- Turned by hand, this ring drives three chuck jaws in and out together and must hold them by friction.
- Datum: chuck axis and the back face that the levers bolt to (z = 0, jaws on the plus side), in mm.
- Hub: journal Ø119.9; shoulder Ø125 facing down at z 5.65; retaining ring's face at z -4, reaching radius 72 at its lugs.
- Housing: bore Ø184, roof at z 15.5, R1.5 corners at the roof, also beside the shoulder.
- Jaws, 120° apart, 19.9 wide: teeth from z 11.8 to 15.5, pitch 12.7, gaps 6.4, R45 convex flanks. Closed, jaw 1 stands 27° anticlockwise of the levers' line with a gap centred at radius 65.9; going anticlockwise, the next jaws' gaps lie 4.23 further out each. Clockwise opens.
- Two opposite levers: M6 screws at (±83, ±17), entering 6; feet start 74 from the axis.
- 40 N m; 1 kN per jaw. Hot, gritty, oiled daily.
- 1,500 a year.

Between shoulder and housing there is room for two turns of a 12.7 mm spiral. The rib is 6 mm wide for the 6.4 mm gaps and 3.7 high, which leaves 0.5 mm under the roof. Its lead stays under 2°, so the jaws cannot drive it back. Arcs of 60° put all three jaws at the same place on their arcs.

One tooth line carries 1 kN at about 650 MPa, so the surface must be hard. I turn pre-hardened 42CrMo4 tube, mill the rib and nitride it, which needs no quench to warp it.

A Ø144 × 4 collar fits inside the levers' feet and runs on the retaining ring. From there to the shoulder seat is 9.5 mm, for 0.15 mm end play. With that play taken up, a sharp crest at the mouth would touch the R1.5 corner, so it gets a 1 mm chamfer. The screw holes are flat-bottomed, 1.3 mm under the spiral's floor; a drill point of 1.5 mm would break through.

CAD program (build123d, mm):

```python
"""Scroll."""

from math import cos, radians, sin
from build123d import *

edge_break = 0.5
hub_d = 120
scroll_d, scroll_t, mouth_d = 182, 15, 126
mouth_chamfer = 1  # on the rib's crest: clears the recess's fillet
bearing_l = 9.5
pitch, rib_w, rib_h = 12.7, 6, 3.7
rib_start, rib_arcs, arc_angle = -15, 12, 60
rib_end, plate_t = rib_start + rib_arcs * arc_angle, scroll_t - rib_h
collar_d, collar_h = 144, 4  # on its back, inside the levers' feet: it runs on the retaining ring
nose_r = 3
first_tooth = 5.7
tap_d = 6
tap_drill = 5
tap_mouth = 6.8
lever_angle = -27
foot_x = 83
screw_span = 34
screw_thread, screw_drilled = 8.5, 10  # flat-bottomed
lever_screws = [(foot_x, side * screw_span / 2) for side in (1, -1)]
scroll_holes = [(side * x, side * y) for side in (1, -1) for x, y in lever_screws]
ON_FLOOR = (Align.CENTER, Align.CENTER, Align.MIN)


def polar(r, angle):
    return Vector(r * cos(radians(angle)), r * sin(radians(angle)))


def spiral(angle, offset=0):
    """The point of the scroll's rib that faces `angle`, `offset` outside its centre line."""
    arc_from = angle - (angle - rib_start) % arc_angle
    step = pitch * arc_angle / 360
    return polar(step, arc_from + arc_angle / 2 + 90) + polar(spiral_radius(angle) + offset, angle)


def spiral_radius(angle):
    """Radius of the rib's arc at `angle`. With the jaws closed the rib lies midway between their teeth."""
    arc_middle = angle - (angle - rib_start) % arc_angle + arc_angle / 2
    return nose_r + first_tooth + pitch * (4.5 + (arc_middle + lever_angle) / 360)


def tapped_hole(thread, drilled, point=0):
    """The room of a blind M6 hole, from z = 0 downward."""
    with BuildPart() as hole:
        with BuildSketch(Plane.XZ):
            Polygon((0, 0), (0, -drilled - point), (tap_drill / 2, -drilled), (tap_drill / 2, -thread), (tap_d / 2, -thread),
                    (tap_d / 2, (tap_d - tap_mouth) / 2), (tap_mouth / 2, 0), align=None)
        revolve(axis=Axis.Z)
    return hole.part


bore, mouth, collar, rim, seat_z = hub_d / 2, mouth_d / 2, collar_d / 2, scroll_d / 2, bearing_l - collar_h
hole = tapped_hole(screw_thread, screw_drilled)
with BuildPart() as scroll:
    with BuildSketch(Plane.XZ) as section:
        Polygon((bore, -collar_h), (collar, -collar_h), (collar, 0), (rim, 0), (rim, plate_t), (mouth, plate_t),
                (mouth, seat_z), (bore, seat_z), align=None)
        low, back, seat, _ = [level.sort_by(Axis.X) for level in section.vertices().group_by(Axis.Y)]
        chamfer([*low, back[-1], seat[0]], edge_break)
    revolve(axis=Axis.Z)
    with BuildSketch(Plane.XY.offset(plate_t)):
        with BuildLine():
            for offset in (-rib_w / 2, rib_w / 2):
                for angle in range(rib_start, rib_end, arc_angle):
                    ThreePointArc(*[spiral(angle + part * arc_angle, offset) for part in (0, 0.5, 1)])
            # Round ends lead the rib in between the teeth
            for angle, way in ((rib_start, -90), (rib_end, 90)):
                ThreePointArc(spiral(angle, -rib_w / 2), spiral(angle) + polar(rib_w / 2, angle + way), spiral(angle, rib_w / 2))
        make_face()
        # The first arc runs out in the mouth, the last in the rim
        Circle(mouth, mode=Mode.SUBTRACT)
        Circle(rim, mode=Mode.INTERSECT)
    extrude(amount=rib_h)
    with Locations((0, 0, scroll_t - mouth_chamfer)):
        Cone(mouth, mouth + mouth_chamfer, mouth_chamfer, align=ON_FLOOR, mode=Mode.SUBTRACT)
    with Locations(*scroll_holes):
        add(hole, rotation=(180, 0, 0), mode=Mode.SUBTRACT)

result = scroll.part
```
